- Presses the sealing bush round an encoder lead where it leaves a motor's plastic cover.
- Datum: lead's axis at the cover's surface; z outward along the lead, y up the slope, x across.
- The surface is a gable 26 mm wide: flat from y = -8 to a ridge at y = 8, then falling away at 65° for 11 mm to the cover's back. Moulding pockets in both faces should be hidden.
- Lead 6 mm. Bush 9 mm outside, standing 0.8 mm proud; it has to be pressed flush.
- Two 2.2 mm tapping screws at x = ±10, y = 0.
- The lead gets bent and tugged by hand. IP65 at the bush, warm air inside the cover.
- 50,000 a year, and it is in plain view.

The clamp has to push a rubber ring down 0.8 mm evenly and cover two faces of a gable. One bent roof does both, injection moulded in glass-filled PBT so that it keeps its pressure when warm.

It is 2 mm thick and lies flat on the slope, so tightening the two screws brings it home and the bush's squeeze can't be overdone. The rear leg follows the 65° fall and ends flush with the cover's back, hiding the pockets there. The width is 25.8 mm at the foot and narrows with the mould's draft, so its sides stay within about 0.2 mm of the gable's.

Round the lead a collar rises to 3.2 mm. Its hole opens from 6.2 to 6.5 mm outward, then rounds out to 7.5 mm at the mouth, and supports the lead in a bend. The taper leans under 4° and alone would end in a square edge, on which a bent lead would chafe; hence the 0.5 mm radius there, which leaves 0.3 mm of the collar's 0.8 mm wall flat. The screw holes are 2.4 mm and clear the threads.

The part in CadQuery (millimetres):

```python
"""Lead clamp. The gable's roof. Its origin is on the lead's axis."""

from math import cos, radians, sin, tan
import cadquery as cq

FRAME = 80
COVER_Z = 89
REAR_Z = 112
MOULD_DRAFT = 0.75
COVER_L = REAR_Z - COVER_Z
GABLE_W, GABLE_FOOT, GABLE_L = 26, 42, 16
GABLE_SLOPE, GABLE_FALL = 30, 35  # front and rear
CLAMP_T, CLAMP_FROM, CLAMP_SCREW_X = 2, 1.5, 10
GLAND_AT = 8  # of the lead, along the slope
GLAND_D = 9
ENCODER_LEAD_D = 6


def polar(r, angle):
    return r * cos(radians(angle)), r * sin(radians(angle))


def slope(length, angle):
    return length * tan(radians(angle))


GABLE = cq.Plane(origin=(0, GABLE_FOOT, 0), xDir=(-1, 0, 0), normal=(0, *polar(1, -GABLE_SLOPE)))
RIDGE = GABLE.toWorldCoords((0, GABLE_L, 0))
HEEL = cq.Vector(0, RIDGE.y - slope(COVER_L - RIDGE.z, GABLE_FALL), COVER_L)
CLAMP_HEEL = HEEL + (RIDGE - HEEL).normalized() * slope(CLAMP_T, GABLE_FALL)
CLAMP_SEAT = [(CLAMP_FROM - GLAND_AT, 0), *[(p.y - GLAND_AT, p.z) for p in map(GABLE.toLocalCoords, (RIDGE, CLAMP_HEEL))]]

front, ridge, heel = CLAMP_SEAT
turn = GABLE_SLOPE + GABLE_FALL
heel_dy, heel_dz = polar(CLAMP_T, 90 - turn)
top_ridge = (ridge[0] + slope(CLAMP_T, turn / 2), CLAMP_T)

outline = (
    cq.Workplane("XY", origin=(0, 0, heel[1]))
    .rect(GABLE_W - 0.2, FRAME)
    .extrude(CLAMP_T - heel[1], taper=MOULD_DRAFT)
)
clamp = (
    cq.Workplane("YZ")
    .polyline([front, ridge, heel, (heel[0] + heel_dy, heel[1] + heel_dz), top_ridge, (front[0] + 0.1, CLAMP_T)])
    .close()
    .extrude(GABLE_W, both=True)
    .edges(cq.selectors.NearestToPointSelector((0, *top_ridge)))
    .fillet(1)
    .intersect(outline)
    .union(cq.Solid.makeCone(GLAND_D / 2, GLAND_D / 2 - 0.4, CLAMP_T + 1.2))
    .cut(cq.Solid.makeCone(ENCODER_LEAD_D / 2 + 0.1, ENCODER_LEAD_D / 2 + 0.3, CLAMP_T + 1.2))
    .faces(">Z")
    .edges(cq.selectors.RadiusNthSelector(0))
    .fillet(0.5)  # the mouth, on which a bent lead bears
)
for x in (-CLAMP_SCREW_X, CLAMP_SCREW_X):
    clamp = clamp.cut(cq.Solid.makeCone(1.2, 1.25, CLAMP_T, pnt=cq.Vector(x, 0, 0)))

result = clamp
```
